- Joins both legs of a worn walking machine to its pelvis belt, and carries the electronics behind the wearer. Two a year.
- Datum: centre line x 0; z 0 lies 28 mm above the leg sockets' centres.
- Leg sockets: feet 44 × 60, centred at x ±96 or, for wider hips, ±106, z −28. Four M5 each, at ±12 and ±24 from the centre.
- Belt: four M5 at x ±57, z −24 and −112.
- Junction box: 132 × 170, centred at z −45; M3 at x ±58, z 32 and −122.
- Two circuit boards inside it: M3 spacers at x ±14.5 and ±48.5, z 21 and −37.
- Gyro: M3 at x ±16, z −66.
- Load: either hip's burst, 65 N m about the left-right axis.
- Indoors, against clothing.

Everything bolts to one plane, so this is a flat plate: laser-cut, then drilled and tapped. Threads in the plate save loose nuts between belt and box.

The outline follows its loads. A 132 × 170 mm middle matches the box, and two wings, 64 mm high, reach 128 mm from the centre line to hold the sockets at either width. Radii of 20 and 30 mm lead the wings into the middle.

A hip's torque twists its wing. At the set of socket holes left empty, 54 mm of height remains, so with 5 mm plate the shear is 3 × 65,000/(54 × 5²) = 144 MPa, equal to about 250 MPa in tension. 6061 yields near 275, which is too close. 7075 has about twice what is needed.

Three windows take out metal between the screw groups. All corners are rounded by 8 mm, since the plate lies near clothing.

The model, in OpenSCAD:

```openscad
// Back plate. Carries the belt, and a frame socket on each wing.
// Drawn flat: Y here is the brief's z, and Z points away from the wearer, from the middle of the thickness.

$fn = 96;

BOARD_HOLES = [[-17, -29], [17, -29], [-17, 29], [17, 29]];
ABDUCTION_X = 96;
SOCKET_W = 44;
SOCKET_H = 60;
SOCKET_Z = -28;
SOCKET_SCREWS = [for (x = [-12, 12], z = [-24, 24]) [x, z]];
WIDTH_STEPS = [0, 10];  // each hip can be set this much further out
BACK_T = 5;
BOX_W = 132;
BOX_H = 170;
BOX_Z = -45;
BOX_SCREWS = [for (x = [-58, 58], z = [-77, 77]) [x, BOX_Z + z]];
BOX_BOARDS = [[-31.5, -8], [31.5, -8]];
GYRO_AT = [0, -66];
BELT_Z = -68;
BELT_SCREWS = [for (x = [-57, 57], z = [-44, 44]) [x, BELT_Z + z]];

// The direction from a circle's centre to where the band leaves it for the next circle.
function way(a, b) =
    atan2(b[1] - a[1], b[0] - a[0])
    - acos((a[2] - b[2]) / norm([b[0] - a[0], b[1] - a[1]]));

// The points of a taut band that runs anticlockwise round circles [x, y, r]: r < 0 is a hollow.
function outline(rounds) =
    let (
        n = len(rounds),
        ways = [for (k = [0 : n - 1]) way(rounds[k], rounds[(k + 1) % n])]
    )
    [for (k = [0 : n - 1])
        let (
            c = rounds[k],
            start = ways[(k + n - 1) % n],
            turn = sign(c[2]) * (ways[k] - start),
            sweep = sign(c[2]) * (turn - 360 * floor(turn / 360)),
            steps = max(1, ceil($fn * abs(sweep) / 360))
        )
        for (i = [0 : steps])
            let (a = start + sweep * i / steps)
            [c[0] + c[2] * cos(a), c[1] + c[2] * sin(a)]
    ];

// A window with round ends, between two centres.
module window(a, b, r) {
    hull()
        for (p = [a, b])
            translate(p) circle(r);
}

module holes(d, places) {
    for (p = places)
        translate(p) circle(d = d);
}

BOX_STANDOFFS = [for (b = BOX_BOARDS, h = BOARD_HOLES) b + h];
GYRO_SCREWS = [for (s = [-1, 1]) GYRO_AT + [s * 16, 0]];

x = BOX_W / 2;
top = BOX_Z + BOX_H / 2;
low = BOX_Z - BOX_H / 2;
wing = ABDUCTION_X + WIDTH_STEPS[1] + SOCKET_W / 2;
high = SOCKET_H / 2 + 2;

half = [
    [x - 8, low + 8, 8],
    [x + 31, SOCKET_Z - high - 34, -30],
    [wing - 8, SOCKET_Z - high + 8, 8],
    [wing - 8, SOCKET_Z + high - 8, 8],
    [x + 21, SOCKET_Z + high + 22, -20],
    [x - 8, top - 8, 8]
];
other_half = [for (k = [len(half) - 1 : -1 : 0]) [-half[k][0], half[k][1], half[k][2]]];

sockets = [for (s = [-1, 1], out = WIDTH_STEPS, p = SOCKET_SCREWS)
    [s * (ABDUCTION_X + out + p[0]), SOCKET_Z + p[1]]];

linear_extrude(height = BACK_T, center = true)
    difference() {
        polygon(outline(concat(half, other_half)));

        for (s = [-1, 1])
            window([s * 27, -24], [s * 27, 10], 9);
        window([-28, -102], [28, -102], 16);

        holes(5, concat(sockets, BELT_SCREWS));
        holes(3, concat(BOX_SCREWS, BOX_STANDOFFS, GYRO_SCREWS));
    }
```
